A pair of bearings that takes a lead screw's thrust has to be clamped into its housing. Your part does the clamping and also seats the bearings.

All distances run from the housing's inner wall toward the open rear. The bearings, 14 mm in diameter, fill 0 to 10 mm; their outer rings may be touched only outside 11.2 mm in diameter. The housing's bore is 19 mm to H7 up to 6.5 mm, then M20 x 1 up to 29.5 mm. A spacer and a locknut, 9.1 mm over its corners, turn with the screw from 10 to 14.5 mm. A coupling hub 14 mm in diameter starts at 15 mm and is already on the screw when your part is tightened.

Thrust is up to 400 N, both ways. The parts are greased and enclosed. We build 2,000 a year.

The outer rings must be gripped harder than 400 N, with a tool that gets past the coupling. I use a turned sleeve of 6061-T6 with its own thread. At 4 N m it pulls with about 4 / (0.2 x 0.020) = 1,000 N.

The 14 mm seat is 9.5 deep, so the 10 mm pair stands 0.5 proud and the rings meet the wall before the sleeve does. Behind them a 4 mm lip with a 12 mm bore presses only on the outer rings and clears the locknut.

Outside, a pilot of 18.96 centres the sleeve in the H7 bore; a 2 mm relief and 6 mm of M20 x 1 follow. Seat and pilot are cut in one chucking, so the screw runs true. The wall at the relief is 2.2 mm and carries none of the clamping force, which passes from the lip straight out into the thread around it. The lip is sheared over a ring 14 mm in diameter and 4 mm long, less the slot's two cuts: 176 - 16 = 160 mm², and 1,000 N over that is 6 MPa.

A slot 4 wide and 2 deep across the rear face takes a tubular key that slides over the hub.

The model, in build123d:

```python
"""Bearing holder. Screws into the housing until its lip clamps the outer rings to the housing's wall.

z = 0 is its rear face, 14 mm from that wall when tight; z points to the wall.
"""

from build123d import *

EDGE = 0.3  # broken edge
LEAD_IN = 0.5  # chamfer where one piece enters another
SLIP = 0.04  # comes off a pilot's diameter
FINE = 1  # pitch of the threads that join the pieces; five turns or more engage, and shear at under 20 MPa when tight
RELIEF_W, RELIEF_DROP = 2, 1.6  # relief behind a fine thread, and how far under its diameter
FLANGE_D = 38
FLANGE_THREAD = 20
HOUSING_BORE = 19
BEARING_D = 14
SHOULDER_BORE = 12  # of the two shoulders that clamp the outer rings
HOLDER_LIP, HOLDER_SEAT_L, HOLDER_THREAD_L = 4, 9.5, 6
HOLDER_SLOT_W, HOLDER_SLOT_DEPTH = 4, 2  # for a tubular key that passes over the coupling
HOLDER_L = HOLDER_LIP + HOLDER_SEAT_L
UPRIGHT = (Align.CENTER, Align.CENTER, Align.MIN)


def boss(d, z0, z1, mode=Mode.ADD):
    """A round on the axis, from z0 to z1."""
    with Locations((0, 0, min(z0, z1))):
        Cylinder(d / 2, abs(z1 - z0), align=UPRIGHT, mode=mode)


def bore(d, z0, z1):
    """A hole on the axis, from z0 to z1."""
    boss(d, z0, z1, Mode.SUBTRACT)


def rims(builder, *places):
    """The circular edges at each (diameter, z)."""
    circles = builder.edges().filter_by(GeomType.CIRCLE)
    return [e for e in circles for d, z in places if abs(2 * e.radius - d) < 1e-3 and abs(e.arc_center.Z - z) < 1e-3]


def thread_chamfer(pitch):
    """A male thread starts under its root."""
    return 0.7 * pitch


pilot, pilot_z = HOUSING_BORE - SLIP, HOLDER_THREAD_L + RELIEF_W
with BuildPart() as holder:
    boss(FLANGE_THREAD, 0, HOLDER_THREAD_L)
    boss(FLANGE_THREAD - RELIEF_DROP, HOLDER_THREAD_L, pilot_z)
    boss(pilot, pilot_z, HOLDER_L)
    bore(SHOULDER_BORE, 0, HOLDER_LIP)
    bore(BEARING_D, HOLDER_LIP, HOLDER_L)  # H7, a push fit
    chamfer(rims(holder, (FLANGE_THREAD, 0)), thread_chamfer(FINE))
    chamfer(rims(holder, (pilot, HOLDER_L), (FLANGE_THREAD, HOLDER_THREAD_L)), LEAD_IN)
    chamfer(rims(holder, (BEARING_D, HOLDER_L), (SHOULDER_BORE, 0)), EDGE)
    Box(HOLDER_SLOT_W, FLANGE_D, HOLDER_SLOT_DEPTH, align=UPRIGHT, mode=Mode.SUBTRACT)

result = holder.part
```
